- Closes the lower part of a steriliser door on the side that faces the chamber, round the lid. The user sees it whenever the door is open.
- Datum: lid axis; x across the door, z up.
- Lid: 141 mm in radius; it moves a little on its mounting.
- It lies inside the rim of a moulded door cover, whose inner faces are at x −167 and 169 and at z −205.
- Hinge, lock and their trims take the band above z = −44.
- M5 screws: (±156, −184) into the cover, and (±132, −124) through a spacer and the door plate.
- A 10 mm magnet sits behind it at (142, −104). A sensor on the cabinet must find it when the door is shut.
- Steam drifts over it at each opening; it is wiped with 70% ethanol.
- 3,000 a year.

Steam, wiping and a place in full view call for stainless steel. I use 0.8 mm 304 with a mirror finish. The sheet carries no load and four screws hold it flat, so it needs no folds: it is laser-cut and polished.

The outline is 335 mm wide and leaves 0.5 mm to the cover's rim at each side and 1 mm below, which absorbs moulding tolerance. The two lower corners have 2 mm radii; those at the top edge are square. The top edge is straight at z = −44, where the hinge and lock begin.

An arc of 144 mm radius gives the lid 3 mm all round, so it can move on its mounting without scraping the polish. The screw holes are 5.5 mm for M5. A 16 mm hole leaves the magnet's face open towards the sensor.

CAD program (FreeCAD, mm):

```python
"""Lower liner.

Drawn flat about the lid axis: y here is the brief's z, and z = 0 is the polished face, towards the chamber.
BOTTOM, AXIS_Z and the second figures of PORT and the screws are heights above the bench.
"""

import FreeCAD as App
import Part
from FreeCAD import Vector

BOTTOM = 38
AXIS_Z = 246
PORT = (142, 142)
DOOR_X = (-170, 172)
LID_R = 141
LINER_T, NOTCH_HALF = 0.8, 44
LINER_SCREWS = [(side * x, z) for x, z in ((156, 437), (156, 62)) for side in (-1, 1)]
COVER_SCREWS = [(side * 132, z) for z in (356, 122) for side in (-1, 1)]  # these also pass through the door plate
WALL = 3
side = -1

width = DOOR_X[1] - DOOR_X[0] - 2 * WALL - 1
x_min = sum(DOOR_X) / 2 - width / 2
y_min = BOTTOM + WALL + 1 - AXIS_Z
y_max = side * NOTCH_HALF

sheet = Part.makeBox(width, y_max - y_min, LINER_T, Vector(x_min, y_min, 0))

# Round the two lower corners
corners = [
    e for e in sheet.Edges
    if abs(e.CenterOfMass.y - y_min) < 0.01 and abs(e.CenterOfMass.z - LINER_T / 2) < 0.01
]
sheet = sheet.makeFillet(2, corners)

# Lid opening, screw holes and the magnet's hole (PORT); the upper screws miss this sheet
holes = [(0, 0, LID_R + 3)]
holes += [(x, z - AXIS_Z, 2.75) for x, z in LINER_SCREWS + COVER_SCREWS]
holes.append((PORT[0], PORT[1] - AXIS_Z, 8))
for x, y, r in holes:
    sheet = sheet.cut(Part.makeCylinder(r, LINER_T + 2, Vector(x, y, -1)))

result = sheet
Part.show(result)
```
